Two equal wheels drive a toy from one common axle. Each carries a soft tyre; this task covers the wheel without the tyre, 400,000 a year.

Distances run outward along the axle from the face of the inner bearing rib.

- Axle: 2 mm bright steel, plain under the wheel, which must turn with it.
- Outer bearing rib: its face is at 6.3 mm. Both ribs are acetal, and the wheel may touch them.
- The wheel passes through a slot in the floor of the housing, from 0.4 to 6 mm.
- Tyre: 18.6 mm bore before fitting, 4 mm wide, 24 mm outside. Its middle belongs at 2.8 mm.
- The tyre gets pushed sideways when the drive swings round, and must not work its way outward.
- Load: 1.5 N of weight and up to 1.4 N of grip at the tread.
- Hard indoor floors, some dust.

Grip of 1.4 N at 12 mm radius puts 17 mN m between wheel and axle. I mould the wheel in acetal, which is stiff enough to hold a press fit. On the plain axle friction alone must carry that. At nominal sizes the bore is 0.05 mm tight, which presses on the steel with about 39 MPa when new (modulus 2700 MPa). If creep leaves a third of it, 13 MPa on 5.3 mm of full bore, with a friction of 0.1, still holds about 43 mN m, 2.5 times the need. Against the acetal ribs an unlike plastic would wear less, but the hub only touches them lightly, from the side.

The hub is 5 mm across and 5.9 mm long. That uses nearly all the room between the ribs, with 0.2 mm to spare at each end, so it gives the 1.95 mm bore the longest grip on the axle and also sets the wheel's place.

The rim is 19.2 mm across and stretches the tyre by about 3 %. A flange 21 mm across and 0.9 mm thick stands at its outer edge and stops the tyre creeping outward. The inner edge is left open and bevelled, so the tyre slips on from there.

A web 1.4 mm thick joins hub and rim at the hub's middle. The rim's wall is about 1.6 mm, so the sections are near enough alike to cool evenly and stay round.

The model, in build123d:

```python
"""Driven wheel. z runs outward from the hub's inner end; the inner rib's face lies at z = -0.2."""

from build123d import *

PRESS_BORE = 1.95
RIM_D = 19.2
TYRE_W = 4
TYRE_AT = 0.6  # from the hub's inner end
WHEEL_HUB, WHEEL_FLANGE = (5, 5.9), (21, 0.9)


def rounded(points, plane=Plane.XY):
    """A polygon; a third number rounds that corner."""
    with BuildSketch() as sketch:
        Polygon(*[p[:2] for p in points], align=None)
        for x, y, radius in (p for p in points if len(p) == 3):
            fillet(sketch.vertices().sort_by_distance((x, y, 0))[0], radius)
    return plane * sketch.sketch.face()


def revolved(profile):
    """A whole piece from its profile of radius and z."""
    with BuildPart() as piece:
        with BuildSketch(Plane.XZ):
            add(rounded(profile))
        revolve(axis=Axis.Z)
    return piece.part


def wheel_body(hub_d, hub, bore, rim, web_z):
    """Hub, web and rim about z; rim is its outer profile, upward."""
    r, inner = hub_d / 2, min(p[0] for p in rim) - 1.3
    (z0, z1), low, high = hub, rim[0][1], rim[-1][1]
    return revolved(((bore / 2 + 0.25, z0), (r, z0), (r + 0.05, web_z - 0.7), (inner - 0.05, web_z - 0.7), (inner, low), *rim,
                     (inner, high), (inner - 0.05, web_z + 0.7), (r + 0.05, web_z + 0.7), (r, z1), (bore / 2 + 0.25, z1),
                     (bore / 2, z1 - 0.3), (bore / 2, z0 + 0.3)))


r, (flange_d, flange), top = RIM_D / 2, WHEEL_FLANGE, TYRE_AT + TYRE_W
rim = ((r - 0.3, TYRE_AT - 0.2), (r - 0.03, TYRE_AT + 0.3), (r + 0.02, top), (flange_d / 2, top), (flange_d / 2, top + flange))

result = wheel_body(WHEEL_HUB[0], (0, WHEEL_HUB[1]), PRESS_BORE, rim, WHEEL_HUB[1] / 2)
```
